- Needed: 1,500 a year, one per tool.
- Job: from the side, lock a boring head's pilot into its shank and wedge it backwards until its shoulder seats.
- Shank: an M10 × 1 through thread, square to the tool's axis, in a wall from 14 to 25 mm from that axis. Nothing may stand out beyond 25.
- Pilot: a 60 degree conical seat, 9.6 mm across at 14 mm from the tool's axis, running into a 4 mm hole about 9.2 mm from it. The seat's centreline is 0.2 mm nearer the shoulder than the screw's, so contact is on one flank.
- Tightened to 14 Nm with a 5 mm hexagon key, which gives roughly 7 kN of thrust.
- Flood coolant and chips; undone whenever the head is changed.

The point works as a wedge, so its angle matters most. Catalogue cone points are usually 90 degrees. With 7 degrees of friction they draw in 1 / tan 52° = 0.8 of the thrust, while a 60 degree cone draws in 1 / tan 37° = 1.3. That justifies a special screw, turned and threaded from 42CrMo4 bar, then hardened to about 45 HRC and blackened.

The cone ends in a 4 mm flat, 9.5 mm from the tool's axis when seated, just short of the hole below. A length of 13 mm then puts the top 2.5 mm under the neck's surface. About 7 mm of full thread remains, seven turns at this fine pitch.

The key socket is 4 mm deep, with a drilled hole 1 mm deeper for the broach's chips. Nearly 3 mm of solid screw is left between that hole and the start of the cone.

CAD program (CadQuery, mm):

```python
"""Lock screw. Stands on its tip."""

from math import cos, radians, tan
import cadquery as cq

LOCK_D = 10
LOCK_L, LOCK_TIP_D, LOCK_CONE = 13, 4, 60
LOCK_KEY, LOCK_CHAMFER = 5.05, 0.7  # for a 5 mm key
LOCK_KEY_DEPTH, LOCK_DRILL_D, LOCK_DRILL_DEPTH = 4, 5.1, 5
LOCK_POINT = (LOCK_D - LOCK_TIP_D) / 2 / tan(radians(LOCK_CONE / 2))

r, tip = LOCK_D / 2, LOCK_TIP_D / 2
screw = (
    cq.Workplane("XZ")
    .polyline([(0, 0), (tip, 0), (r, LOCK_POINT), (r, LOCK_L - LOCK_CHAMFER),
               (r - LOCK_CHAMFER, LOCK_L), (0, LOCK_L)])
    .close()
    .revolve(360, (0, 0), (0, 1))
)
drill = (
    cq.Workplane("XY", origin=(0, 0, LOCK_L))
    .circle(LOCK_DRILL_D / 2)
    .extrude(-LOCK_DRILL_DEPTH)
)
key = (
    cq.Workplane("XY", origin=(0, 0, LOCK_L))
    .polygon(6, LOCK_KEY / cos(radians(30)))
    .extrude(-LOCK_KEY_DEPTH)
)

result = screw.cut(drill).cut(key)
```
